Two body covers meet in the middle of a vehicle's end, with a 2 mm gap between them. Inside, each has a flat steel rib 30 mm wide, and the two ribs end at the gap with their undersides level. This part joins the ribs from below so that the covers stay flush.

- Each rib has two M6 threads on its centre line, 20 and 50 mm from the middle of the gap.
- The cover's skin runs along one edge of the ribs, so stay within their 30 mm width.
- Someone leaning on the joint pushes inward with about 500 N.
- It comes off whenever a cover does, so it is handled by bare fingers.
- 120 a year.

A flat bar with four holes is enough: S235, 130 × 24 × 4 mm, laser-cut. At 24 mm it stays 3 mm inside each edge of the ribs and cannot touch the skin.

The holes are 6.6 mm, at 20 and 50 mm to each side of the middle. Two screws in each rib stop the covers from hinging at the joint. The push bends the strap in its own plane, where it is 24 mm deep and so stiffest. How far the joint gives is to be tried on the first vehicle.

Corners are rounded to 5 mm, and at 130 mm long it goes through the tumbler, which takes the sharp edges off without handwork.

The part in CadQuery (millimetres):

```python
"""Cover strap. Joins the ribs of an end's two covers, from below"""

import cadquery as cq

STRAP_SIZE = (24, 130)
STRAP_SHEET = 4
STRAP_SCREW_Y = (20, 50)
METRIC = {3: (5.5, 3, 2.5, 3.4, 0.5), 4: (7, 4, 3, 4.5, 0.7), 5: (8.5, 5, 4, 5.5, 0.8), 6: (10, 6, 5, 6.6, 1), 8: (13, 8, 6, 9, 1.25), 10: (16, 10, 8, 11, 1.5), 12: (18, 12, 10, 13.5, 1.75), 16: (24, 16, 14, 18.5, 2), 20: (30, 20, 17, 22, 2.5)}
CLEAR = {d: row[3] for d, row in METRIC.items()}


def both(half):
    return -half, half


STRAP_SCREWS = [(0, y) for far in STRAP_SCREW_Y for y in both(far)]

strap = (
    cq.Workplane("XY")
    .rect(*STRAP_SIZE)
    .extrude(STRAP_SHEET)
    .edges("|Z")
    .fillet(5)
    .faces(">Z")
    .workplane(origin=(0, 0, STRAP_SHEET))
    .pushPoints(STRAP_SCREWS)
    .hole(CLEAR[6])
)

result = strap
```
